- Fixes a wheel's gearmotor to the end of its plastic drive housing in a robotic mower.
- Datum: the gearmotor's axis.
- Gearbox: centring boss 25 mm across and 2.5 mm high; four M3 threads on a 35 mm circle, at 45° to the horizontal.
- Housing: two bosses for 3.5 mm screws, 27.5 mm to either side on the horizontal line. Its end face is 2 mm from the gearbox face.
- The gear shaft enters an axle that already runs in its own bearings, so the gearbox must be able to settle to that axle before it is tightened.
- Load: 5 N m of reaction torque, and a 0.68 kg gearmotor whose weight acts about 45 mm behind its face.
- It passes through an opening of 68 x 46 mm with 5 mm corners.
- Inside a sealed chassis. 60,000 a year.

This plate joins two parallel faces 2 mm apart, so it stays flat: 2 mm galvanised steel, blanked and pierced at one stroke. Zinc is enough protection inside a sealed chassis.

At 67 x 45 mm with 8 mm corners it clears the opening by 0.5 mm all round. The middle hole is 25.1 mm, a close fit on the gearbox boss, and four 3.2 mm holes take the M3 screws.

The two housing holes are 4.0 mm for 3.5 mm screws. That play of 0.25 mm in radius lets the gearbox find the axle's line before the screws are tightened; a close fit would make the gearbox and the axle's bearings fight each other.

The peak torque puts 5,000 / 55 = 91 N across each housing screw. The motor's weight adds 0.68 x 9.81 x 45 = 300 N mm, small for steel of this thickness.

The model, in build123d:

```python
"""Motor plate."""

from functools import cache
from build123d import *

CLEAR = 4.0
CLEAR_S = 3.2
GEAR_PCD = 35
PLATE_T = 2
PLATE_SCREWS = [(-27.5, 0), (27.5, 0)]
MOTOR_PLATE, GEAR_BOSS = (67, 45, 8), 25.1  # takes the 25 centring boss of a 42 gearbox


@cache
def make_motor_plate():
    with BuildPart() as plate:
        with BuildSketch():
            RectangleRounded(*MOTOR_PLATE)
            Circle(GEAR_BOSS / 2, mode=Mode.SUBTRACT)
            with PolarLocations(GEAR_PCD / 2, 4, 45):
                Circle(CLEAR_S / 2, mode=Mode.SUBTRACT)
            with Locations(*PLATE_SCREWS):
                Circle(CLEAR / 2, mode=Mode.SUBTRACT)
        extrude(amount=PLATE_T)
    return plate.part


result = make_motor_plate()
```
